- Two of these cross a chassis, 164 mm apart. They carry an electrics box above and a battery in a hanging cradle below. Twenty a year.
- Datum: the middle of the line between the part's two rail fixings, at the rails' top face.
- Rails: 60 mm wide, inner faces at x = ±220, M5 threads at x = ±250.
- Gussets: 3 mm plates riveted on the rails' top and bottom faces. At one of the two places they begin 16 mm from the line, on the side of the cradle's face, and from there their edges slant inward to x = ±202 at 50 mm.
- Box: stands on the part, with M6 bolts from below at x = ±150 on the same line.
- Cradle: 374 mm wide, with an upright face 25.2 mm to one side of the line. Its M5 screws come from outside at x = ±150, 72 mm down, and x = ±174, 92 mm down. The part has to hold their threads.
- Load on each: 7 kg, taken at 3 g over bumps, about 210 N.
- Outdoors, splashed from below.

A flat 3 mm strip of the same 39 mm width, resting on the rails' inner edges and loaded at the box's bolts, would sag about 28 mm under 210 N. The part needs depth, and the cradle needs something to hang from, so one fold serves both: a leg turned down 104 mm below the rails' top.

The leg is 430 mm wide and fits between the rails with 5 mm to spare at each end. Only 26 mm wide tabs run on over the rails, to 560 mm overall. They clear the gussets by 3 mm, and the ends of the fold clear them by 0.8 mm. Below 58 mm the leg narrows to the cradle's 374 mm. Its outer face lies 25 mm from the fixing line, so the cradle slips over with 0.2 mm of play.

A 3 mm wall is thin for an M5 thread, so the four cradle holes are 7 mm with a small countersink for flush rivet nuts. They are drilled in a jig.

The blank is laser-cut and folded once. 5052-H32 takes the 4 mm inside radius, where 6061-T6 could crack.

The part in build123d (millimetres):

```python
"""Bearer. A strip across the rails, with a leg folded down at -y that carries the battery's cradle."""

from collections import namedtuple
from build123d import *

Y = Vector(0, 1, 0)
Z = Vector(0, 0, 1)
SIDES = (-1, 1)
LOW = (Align.CENTER, Align.CENTER, Align.MIN)
HIGH = (Align.CENTER, Align.CENTER, Align.MAX)
PITCH = {3: 0.5, 4: 0.7, 5: 0.8, 6: 1, 8: 1.25, 10: 1.5, 12: 1.75, 16: 1.5, 25: 1.5}
CLEAR = {3: 3.4, 4: 4.5, 5: 5.5, 6: 6.6, 8: 8.5, 10: 10.5}
RIVET_NUT_D = 7
RIVET_NUT_HEAD = 7.8
Hole = namedtuple("Hole", "at along d depth thread sink reamed pointed", defaults=(0, 0, False, False))


def clear(at, along, screw, depth, sunk=False):
    return Hole(Vector(at), along, CLEAR[screw], depth, sink=round(2.24 * screw + 0.1, 1) * sunk)


def nutted(at, along):
    """The hole for a flush M5 rivet nut in a wall of 3."""
    return Hole(Vector(at), along, RIVET_NUT_D, WALL, sink=RIVET_NUT_HEAD)


TUBE, WALL = 60, 3
HALF = TUBE / 2
LEG_Z = 422
DISC_T = 10
FRAME_Z = LEG_Z + TUBE + DISC_T
FRAME_TOP = FRAME_Z + HALF
FRAME_W = 560
RAIL_X = FRAME_W / 2 - HALF
SHEET_T, BEND_R = 3, 4
BEARER_W, BEARER_LIP, BEARER_DROP, BEARER_STEP = 430, 14, 104, 58
BEARER_BACK = 25
BOX_BOLT_X = 150
CRADLE_W = 374
CRADLE_TOP = FRAME_TOP - BEARER_STEP
CRADLE_SCREWS = [(s * x, CRADLE_TOP - down) for s in SIDES for x, down in ((150, 14), (174, 34))]
BEARER_NUTS = [nutted((x, -BEARER_BACK, z - FRAME_TOP), Y) for x, z in CRADLE_SCREWS]


def drill(holes):
    """Cuts the holes into the piece that is being built."""
    cutters = []
    for h in holes:
        mouth = Plane(h.at, z_dir=h.along)
        cutters.append(Solid.make_cylinder(h.d / 2, h.thread or h.depth, mouth))
        if h.thread and h.depth > h.thread:
            cutters.append(Solid.make_cylinder((h.d - PITCH[h.d]) / 2, h.depth, mouth))
        if h.pointed:
            cutters.append(Solid.make_cone(h.d / 2, 0, 0.3 * h.d, mouth.offset(h.depth)))
        if h.sink:
            cutters.append(Solid.make_cone(h.sink / 2, h.d / 2, (h.sink - h.d) / 2, mouth))
    if cutters:
        add(cutters, mode=Mode.SUBTRACT)


with BuildPart() as part:
    with BuildSketch(Plane.YZ) as section:
        Polygon((BEARER_LIP, 0), (BEARER_LIP, SHEET_T), (-BEARER_BACK, SHEET_T), (-BEARER_BACK, -BEARER_DROP), (SHEET_T - BEARER_BACK, -BEARER_DROP), (SHEET_T - BEARER_BACK, 0), align=None)
        fillet(section.vertices().sort_by_distance((-BEARER_BACK, SHEET_T, 0))[0], BEND_R + SHEET_T)
        fillet(section.vertices().sort_by_distance((SHEET_T - BEARER_BACK, 0, 0))[0], BEND_R)
    extrude(amount=BEARER_W / 2, both=True)
    Box(FRAME_W, 2 * BEARER_LIP - 2, SHEET_T, align=LOW)
    with Locations(*[(s * (BEARER_W + CRADLE_W) / 4, -BEARER_BACK, -BEARER_STEP) for s in SIDES]):
        Box((BEARER_W - CRADLE_W) / 2, 2 * SHEET_T, BEARER_DROP, align=HIGH, mode=Mode.SUBTRACT)
    drill([*(clear((s * RAIL_X, 0, SHEET_T), -Z, 5, SHEET_T) for s in SIDES), *(clear((s * BOX_BOLT_X, 0, SHEET_T), -Z, 6, SHEET_T) for s in SIDES),
           *BEARER_NUTS])

result = part.part
```
